Design the link between knee and ankle of a small walking robot; ten are needed a year. Datum: knee axis along y, x forward, z up.

- The ankle axis is parallel, at x = -8.9, z = -92.6 mm.
- At each axis, a driven horn on one side and a free bearing horn on the other, faces at y = ±20.5. Each has an 8 mm boss or a 7.6 mm cap, and eight M2 holes on a 16 mm circle, turned 5.5° from the datum.
- The knee servo's nose sweeps 18.9 mm about the knee. The thigh folds back by 130°.
- The ankle servo's tail points up and sweeps 40.4 mm about the ankle, 70° each way.
- A second servo, for the ankle's roll, swings with it between the side plates and is 35.6 mm wide. At mid-travel, with both tails pointing along the line from ankle to knee, it lies 25 to 60 mm behind that line and its tail ends 38.6 mm above the ankle axis.
- A cloth colour patch, 41 wide and 50 high, is glued on in front.
- A cable loom is tied along the outer side.
- Loads: 2.5 N m at either axis, 85 N along the leg.

Two side plates must act as one while the back stays open for the folding thigh. I join them by a web in front, so the shin is a single channel, laser cut and bent from 2 mm 5052.

The web's inner face is at x = 20.5 mm, 1.6 mm outside the sweep of the knee servo's nose. It runs from z = 6 down to -45. Its lower edge is then some 56 mm from the ankle, clear of the tail's 40.4 mm. The roll servo swings further out and limits how low the web may run: at 70° toe down, the edge lies 40.4 mm from the ankle axis, measured along that servo, and so 1.8 mm beyond its tail. Its 51 mm height also carries the patch.

Each side plate ends in an eye of 11.5 mm radius. If one plate takes all 2.5 N m, the eye's section through the horn holes sees about 21 MPa, against a yield of 193 MPa.

The horn holes are turned by 5.5° to match the horns. Four 3 mm holes in each plate take cable ties, so one piece fits either leg. A bow and spokes are also cut through each plate.

The model, in CadQuery:

```python
"""Shin. Drawn with its web upright: the ankle lies SHIN_RAKE behind the knee."""

from math import cos, radians, sin
import cadquery as cq

SHIN = 93
THICK = 2
CLEAR2 = 2.2
HORN = 20.5
BOSS_D = 8
BOLT_R = 8
BOSS_HOLE, EYE = BOSS_D + 0.2, 11.5
SHIN_RAKE, SHIN_FRONT, SHIN_WEB, SHIN_SLOTS = 5.5, 22.5, (-45, 6), (-5, -47)
SHIN_TIES = [(12, -23), (6, -23), (0, -23), (1, -69)]


def upright(y):
    """The plane at y, drawn in x and z; it extrudes toward -y."""
    return cq.Workplane("XZ", origin=(0, y, 0))


def eye_point(angle, at=(0, 0), r=EYE):
    return at[0] + r * cos(radians(angle)), at[1] + r * sin(radians(angle))


def horn_face(plate, at=(0, 0)):
    """The holes that meet an HN07 horn or idler."""
    raked = [eye_point(angle - SHIN_RAKE, at, BOLT_R) for angle in range(0, 360, 45)]
    return (
        plate.pushPoints([at]).circle(BOSS_HOLE / 2).cutBlind(THICK)
        .pushPoints(raked).circle(CLEAR2 / 2).cutBlind(THICK)
    )


def bow_slots(plate, at, turn=0):
    """The bow and two spokes that are cut in each leg plate."""
    start, end = turn - 100, turn + 100
    inner, outer = 6.5 - THICK / 2, 6.5 + THICK / 2
    plate = (
        plate.moveTo(*eye_point(start, at, outer))
        .threePointArc(eye_point(turn, at, outer), eye_point(end, at, outer))
        .tangentArcPoint(eye_point(end, at, inner), relative=False)
        .threePointArc(eye_point(turn, at, inner), eye_point(start, at, inner))
        .tangentArcPoint(eye_point(start, at, outer), relative=False)
        .close()
        .cutBlind(THICK)
    )
    for angle in (turn - 60, turn + 60):
        plate = plate.pushPoints([eye_point(angle, at, 11)]).slot2D(8 + THICK, THICK, angle).cutBlind(THICK)
    return plate.pushPoints([at]).circle(1.5).cutBlind(THICK)


(low, high), root, ankle = SHIN_WEB, SHIN_FRONT - 2 * THICK, eye_point(-90 - SHIN_RAKE, r=SHIN)

# One leg plate
plate = (
    upright(-HORN)
    .moveTo(*eye_point(160))
    .threePointArc(eye_point(115), eye_point(70))
    .lineTo(root, high)
    .lineTo(root, low)
    .lineTo(root - 1, low)
    .lineTo(11, -57)
    .lineTo(*eye_point(-10, ankle))
    .threePointArc(eye_point(-90, ankle), eye_point(-165, ankle))
    .lineTo(-22, -84)
    .lineTo(-18, -50)
    .close()
    .extrude(THICK)
)
plate = plate.edges("|Y").edges(cq.selectors.NearestToPointSelector((11, -HORN - THICK / 2, -57))).fillet(10)
plate = plate.edges("|Y").edges(cq.selectors.BoxSelector((-23, -30, -85), (-17, -10, -49))).fillet(25)
plate = horn_face(plate)
plate = horn_face(plate, ankle)
plate = bow_slots(plate, SHIN_SLOTS, -20)
plate = plate.pushPoints(SHIN_TIES).circle(3 / 2).cutBlind(THICK)

# The web, with a bend at each side
side = HORN - THICK
web = (
    cq.Workplane("XY", origin=(0, 0, low))
    .moveTo(SHIN_FRONT, -side)
    .lineTo(SHIN_FRONT, side)
    .threePointArc(eye_point(45, (root, side), 2 * THICK), (root, HORN + THICK))
    .lineTo(root, HORN)
    .threePointArc(eye_point(45, (root, side), THICK), (SHIN_FRONT - THICK, side))
    .lineTo(SHIN_FRONT - THICK, -side)
    .threePointArc(eye_point(-45, (root, -side), THICK), (root, -HORN))
    .lineTo(root, -HORN - THICK)
    .threePointArc(eye_point(-45, (root, -side), 2 * THICK), (SHIN_FRONT, -side))
    .close()
    .extrude(high - low)
)

result = web.union(plate).union(plate.mirror("XZ"))
```
